The tool drive of a robot arm starts with a thin shaft that turns inside a tube. From its gear end: a 12 mm wide gear, 12 mm bore with a 4 mm key, sits at 0 to 12 and is drawn on from the end. Three drawn-cup needle bearings, 12 x 16 x 14 with no inner rings, lie at 20 to 34, 66 to 80 and 309.5 to 323.5. Thrust bearings of 12 mm bore stand at 12.6 to 17.6 and 325.5 to 330.5, and the second has to be held from outside.

Beyond it a loose coupling with 21 internal teeth, module 0.5 and 25°, begins at 332.5; the next shaft starts at 356. The shaft is pushed through all the bearings from the gear's side. It carries 14 N m at peak, reversing, and 2,740 rpm. Five hundred are wanted each year.

The needle bearings fix the diameter at 12 mm and need a hard, ground surface. C45 gives that by induction hardening, without a furnace cycle that would bend a rod 353 mm long and 12 thick. It is turned, its spline hobbed, then hardened and ground.

The spline is 12 mm long and 11.5 mm over its tips, so it slips through every bearing on the way in. A neck of 9.2 mm behind it gives the hob room to run out. That neck is the weakest section: 16 × 14,000 / (π × 9.2³) comes to about 90 MPa in shear, which C45 bears easily. Behind the neck the full 12 mm starts with a 0.3 mm chamfer. A square edge would catch on the needles as the shaft goes in, since the spline can lie (12 − 11.5) / 2 = 0.25 mm off centre in a bearing. Behind the chamfer, 1.1 mm of full diameter still backs the circlip.

A circlip groove at 330.5 holds the outer thrust bearing. At the other end an M5 thread, 15 deep, takes a screw and washer that hold the gear. Only 1 mm is left between that thread and the key's seat, so the gear's press fit drives and the key is a reserve.

The model, in FreeCAD:

```python
"""Tail shaft. Its splined end is at z = 0; the gear's end, from which the brief measures, is at z = 353."""

import math

import FreeCAD as App
import Part
from FreeCAD import Vector

FORE = 1225
Z = Vector(0, 0, 1)


def polar(radius, angle):
    return Vector(radius * math.cos(math.radians(angle)), radius * math.sin(math.radians(angle)), 0)


PRESS = 0.02
PLAY = 0.04
KEY_WIDTH, KEY_HEIGHT, KEY_LENGTH, KEY_SEAT = 4, 4, 10, 2.5  # DIN 6885 A; seat: its depth in the shaft
TWIST_GEAR_WIDTH = 12
# involute, centred on the flanks, cut with a gear hob of 25 degrees, which runs out in the neck
TUBE_SPLINE_LENGTH, TUBE_NECK = 18, 13
SPLINE_MODULE, SPLINE_TEETH, SPLINE_LENGTH, NECK_D, NECK = 0.5, 21, 12, 9.2, 8
SPLINE_ANGLE, SPLINE_CHAMFER, NECK_CORNER = 25, 0.8, 1.5
THRUST_BEARING_WIDTH, THRUST_SHIM_WIDTH, CLIP_SHIM_WIDTH = 5, 0.5, 1  # the shims lie on the B gear's face and on the drive shaft's circlip
WAVE_HEIGHT = 0.8  # a wave washer at its working height; it sits WAVE_SQUEEZE lower
WAVE_SQUEEZE = 0.2
WAVE_GAP = WAVE_HEIGHT - WAVE_SQUEEZE
# DIN 471 and 472; land: from the ring that it holds to the end of the seat
TUBE_CLIP_LAND = 4
CLIP_D, CLIP_GROOVE, CLIP_SLOT, CLIP_LAND = 12, 11.5, 1.1, 2.5

ROLL_SEAT = 195
GEAR_B_X = 82
SLEEVE = 295
ROOT_X = ROLL_SEAT + SLEEVE - FORE
ROOT_SPIGOT = 6
SHAFT_D = 12
SHAFT_CHAMFER = 0.5
NEEDLE_LEAD = 0.3  # the chamfer behind the neck, which leads the full diameter into the needle bearings
SPLINE_GAP = 3
ROOT_BEARING_X = ROOT_X - ROOT_SPIGOT
# from the splined end to what the circlip holds
TUBE_END = TUBE_SPLINE_LENGTH + TUBE_NECK + TUBE_CLIP_LAND
SHAFT_END = SPLINE_LENGTH + NECK + CLIP_LAND
TUBE_X = ROOT_BEARING_X - TUBE_END
SHAFT_X = TUBE_X - THRUST_BEARING_WIDTH - WAVE_GAP - CLIP_SHIM_WIDTH - SHAFT_END
TAIL_SHAFT_X = (
    GEAR_B_X - FORE - THRUST_SHIM_WIDTH - THRUST_BEARING_WIDTH - WAVE_GAP - TWIST_GEAR_WIDTH,
    SHAFT_X - SPLINE_GAP,
)


def half_tooth(module, teeth, angle, thinned, radius):
    """Half the angle (radians) of an involute tooth at that radius."""
    pitch = module * teeth / 2

    def involute(r):
        a = math.acos(min(pitch * math.cos(math.radians(angle)) / r, 1))
        return math.tan(a) - a

    return (math.pi * module / 2 - thinned) / (2 * pitch) + involute(pitch) - involute(radius)


def spline_flank():
    """Four radii, each with the half angle (radians) there, of a spline's tooth."""
    radii = [SPLINE_MODULE * (SPLINE_TEETH / 2 + rise) for rise in (-1.25, -0.9, 0, 1.1)]
    return [(r, half_tooth(SPLINE_MODULE, SPLINE_TEETH, SPLINE_ANGLE, PLAY / 2, r)) for r in radii]


def teeth_outline(rows, teeth):
    """So many teeth of that flank, the first one on +x."""
    step = 360 / teeth
    edges = []
    for k in range(teeth):
        centre = k * step
        rise = [polar(r, centre - math.degrees(a)) for r, a in rows]
        fall = [polar(r, centre + math.degrees(a)) for r, a in rows]
        then = polar(rows[0][0], centre + step - math.degrees(rows[0][1]))
        edges += [
            Part.LineSegment(rise[0], rise[1]).toShape(),
            Part.Arc(rise[1], rise[2], rise[3]).toShape(),
            Part.Arc(rise[3], polar(rows[3][0], centre), fall[3]).toShape(),
            Part.Arc(fall[3], fall[2], fall[1]).toShape(),
            Part.LineSegment(fall[1], fall[0]).toShape(),
            Part.LineSegment(fall[0], then).toShape(),
        ]
    return Part.Face(Part.Wire(edges))


def at(radius, z):
    """A point of a round part's section; on -x, so that the seam falls between two teeth."""
    return Vector(-radius, 0, z)


def key_shape(width, x, z):
    """A round-ended key along z, from the seat's floor at x outward."""
    r, h = width / 2, (KEY_LENGTH - width) / 2
    a, b = Vector(x, -r, z - h), Vector(x, r, z - h)
    c, d = Vector(x, r, z + h), Vector(x, -r, z + h)
    outline = Part.Wire([
        Part.Arc(a, Vector(x, 0, z - h - r), b).toShape(),
        Part.LineSegment(b, c).toShape(),
        Part.Arc(c, Vector(x, 0, z + h + r), d).toShape(),
        Part.LineSegment(d, a).toShape(),
    ])
    return Part.Face(outline).extrude(Vector(KEY_HEIGHT, 0, 0))


TAIL_SHAFT_LENGTH = TAIL_SHAFT_X[1] - TAIL_SHAFT_X[0]
KEY_AT = TAIL_SHAFT_LENGTH - TWIST_GEAR_WIDTH / 2


def spline_blank(d):
    """The outside of a splined end before its neck is turned, up to the diameter behind it."""
    tip, c = SPLINE_MODULE * (SPLINE_TEETH + 2) / 2, SPLINE_CHAMFER * SPLINE_MODULE
    return [(tip - c, 0), (tip, c), (tip, SPLINE_LENGTH), (d / 2, SPLINE_LENGTH + NECK)]


def neck_room():
    """What the neck takes from the splined end."""
    r, outside, c = NECK_D / 2, SHAFT_D, NECK_CORNER
    z0, z1 = SPLINE_LENGTH, SPLINE_LENGTH + NECK
    k = c * (1 - math.sqrt(0.5))
    outline = Part.Wire([
        Part.LineSegment(at(outside, z0), at(r + c, z0)).toShape(),
        Part.Arc(at(r + c, z0), at(r + k, z0 + k), at(r, z0 + c)).toShape(),
        Part.LineSegment(at(r, z0 + c), at(r, z1 - c)).toShape(),
        Part.Arc(at(r, z1 - c), at(r + k, z1 - k), at(r + c, z1)).toShape(),
        Part.LineSegment(at(r + c, z1), at(outside, z1)).toShape(),
        Part.LineSegment(at(outside, z1), at(outside, z0)).toShape(),
    ])
    return Part.Face(outline).revolve(Vector(0, 0, 0), Z, 360)


def hob_room():
    """What the hob takes from the splined end."""
    height = SPLINE_LENGTH + NECK / 2
    teeth = teeth_outline(spline_flank(), SPLINE_TEETH).extrude(Z * height)
    return Part.makeCylinder(SHAFT_D, height).cut(teeth)


def shaft_profile(length):
    r, c, start = SHAFT_D / 2, SHAFT_CHAMFER, SPLINE_LENGTH + NECK
    return [*spline_blank(SHAFT_D - 2 * NEEDLE_LEAD), (r, start + NEEDLE_LEAD), (r, length - c), (r - c, length)]


def sleeve_of(bore, outside, length, z):
    base = Vector(0, 0, z)
    return Part.makeCylinder(outside / 2, length, base).cut(Part.makeCylinder(bore / 2, length, base))


profile = [(0, 0), *shaft_profile(TAIL_SHAFT_LENGTH), (0, TAIL_SHAFT_LENGTH), (0, 0)]
piece = Part.Face(Part.makePolygon([at(r, z) for r, z in profile])).revolve(Vector(0, 0, 0), Z, 360)
piece = piece.cut(neck_room())
piece = piece.cut(hob_room())
piece = piece.cut(sleeve_of(CLIP_GROOVE, CLIP_D + 2, CLIP_SLOT, SHAFT_END - CLIP_SLOT))
piece = piece.cut(Part.makeCylinder(5 / 2, 15, Vector(0, 0, TAIL_SHAFT_LENGTH - 15)))
piece = piece.cut(key_shape(KEY_WIDTH - PRESS, SHAFT_D / 2 - KEY_SEAT, KEY_AT))

result = piece
Part.show(result)
```
